A robot's floor tool hangs from this piece, which rises and falls with it; 800 a year. Datum: the middle of your underside, x to the left, y to the rear, z up.

Two 16 mm guide rods with M8 threads stand on top at x ±110. A 37.6 mm suction tube passes up through the middle; its flange bolts on from below with M4 at x ±33. The tool's side plates have their outer faces at x ±187, give or take a millimetre, and their tops at z -6. At z -12, y 0, the left one has an M6 thread and the right one a 6.2 mm hole, both for thumb screws. Beside these, at y ±24, 5 mm slotted spring pins stand out 7 mm.

A snagged tool is pushed with up to 343 N at the floor, z -121. With the thumb screws out, you rise 14 mm, and the tool must then slide out sideways beneath you. The chassis is 19 mm above your underside.

The tool needs a stiff bridge with an ear at each end. I laser-cut and fold it from 5 mm S235, 70 mm wide, and powder coat it. The ears' holes and slots begin about 4 mm below the bends, less than the sheet's thickness, and folding would distort them, so I cut and tap these after it. Five millimetres also gives the M6 thread in the right ear five full turns. The top ends at z 5, which leaves the 14 mm of rise.

If both ears clamped, the tool's width tolerance would bend them. So the left ear bears on its side plate, with a plain 6.2 mm hole for the screw. The right ear stands 2 mm off and is tapped, and its thumb screw reaches into the side plate as a pin.

One screw on each side would let the tool pitch. Slots 6 mm wide, open at the bottom with flared mouths, come down over the four pins and stop this both ways. The free end of a 5 mm spring pin can be 5.6 mm across, and the coat takes 0.1 mm from each face. A slot 5.4 mm wide would be 0.4 mm too narrow for both, and one that ended at z -9.5, level with the top of a 5 mm pin, 0.4 mm too short. Mine end at z -9, which leaves the thickest pin 0.1 mm on each side and above, so that the thumb screws still line up.

The ears end at z -18.5. Raised by 14 mm they are at -4.5, which clears the side plates' tops by 1.5 mm.

The model, in FreeCAD:

```python
"""Carrier."""

import math
import FreeCAD as App
import Part
from FreeCAD import Vector

SIDES = (-1, 1)


def both(points):
    """The points, and their mirror images across x = 0."""
    return [(s * p[0], *p[1:]) for p in points for s in SIDES]


def outline(corners):
    """A face through corners (point, radius)."""
    points, ends = [p for p, _ in corners], []
    for k, (p, r) in enumerate(corners):
        a = (p - points[k - 1]).normalize()
        b = (points[(k + 1) % len(points)] - p).normalize()
        turn = a.getAngle(b)
        reach = r * math.tan(turn / 2)
        middle = p + (b - a).normalize() * (r / math.cos(turn / 2) - r)
        ends.append((p - a * reach, middle, p + b * reach))
    edges = []
    for k, (start, middle, end) in enumerate(ends):
        if corners[k][1]:
            edges.append(Part.Arc(start, middle, end).toShape())
        edges.append(Part.LineSegment(end, ends[(k + 1) % len(ends)][0]).toShape())
    return Part.Face(Part.Wire(edges))


CLEAR = {3: 3.4, 4: 4.5, 5: 5.5, 6: 6.6, 8: 9}  # clearance holes, ISO 273; the 4 mm and 6 mm holes below are tapped M4 and M6
PLATE = 5
HOOD_X = 179
CHEEK_T = 8
CHEEK_X = HOOD_X + CHEEK_T
SPIGOT_D = 37
CARRIER_LOW = 121
CARRIER_W = 70
THUMB_Z = 109
ROD_X = 110
EAR_LOW = THUMB_Z - 6.5
EAR_PLAY = 2
CLOCK_D = 5
CLOCK_ARM = 24


def holes(z0, z1, *groups):
    """Groups of upright holes, each (diameter, points)."""
    return [Part.makeCylinder(d / 2, z1 - z0, Vector(x, y, z0)) for d, points in groups for x, y in points]


THUMB_FIT = 6.2
SPIGOT_SCREWS = both([(33, 0)])

left, right, half = CHEEK_X, -CHEEK_X - EAR_PLAY, CARRIER_W / 2
thumb, ear = THUMB_Z - CARRIER_LOW, EAR_LOW - CARRIER_LOW

# the bent sheet: inside radius PLATE, outside radius 2 * PLATE
section = [
    (right, ear, 0),
    (right, 0, PLATE),
    (left, 0, PLATE),
    (left, ear, 0),
    (left + PLATE, ear, 0),
    (left + PLATE, PLATE, 2 * PLATE),
    (right - PLATE, PLATE, 2 * PLATE),
    (right - PLATE, ear, 0),
]
carrier = outline([(Vector(x, -half, z), r) for x, z, r in section]).extrude(Vector(0, CARRIER_W, 0))

cuts = holes(0, PLATE, (SPIGOT_D + 2, [(0, 0)]), (CLEAR[8], both([(ROD_X, 0)])), (4, SPIGOT_SCREWS))
cuts.append(Part.makeCylinder(THUMB_FIT / 2, PLATE, Vector(left, 0, thumb), Vector(1, 0, 0)))
cuts.append(Part.makeCylinder(6 / 2, PLATE, Vector(right, 0, thumb), Vector(-1, 0, 0)))

slot = CLOCK_D / 2 + 0.5  # a spring pin's free end can be 5.6 across, and each face is coated
flank = [(slot + 2, ear - 1, 0), (slot, ear + 2, 0), (slot, thumb + slot, 2)]
flanks = flank + [(-y, z, r) for y, z, r in flank[::-1]]
mouth = outline([(Vector(-200, y, z), r) for y, z, r in flanks]).extrude(Vector(400, 0, 0))
cuts += [mouth.translated(Vector(0, s * CLOCK_ARM, 0)) for s in SIDES]  # these come down on the cheeks' pins

result = carrier.cut(cuts)
Part.show(result)
```
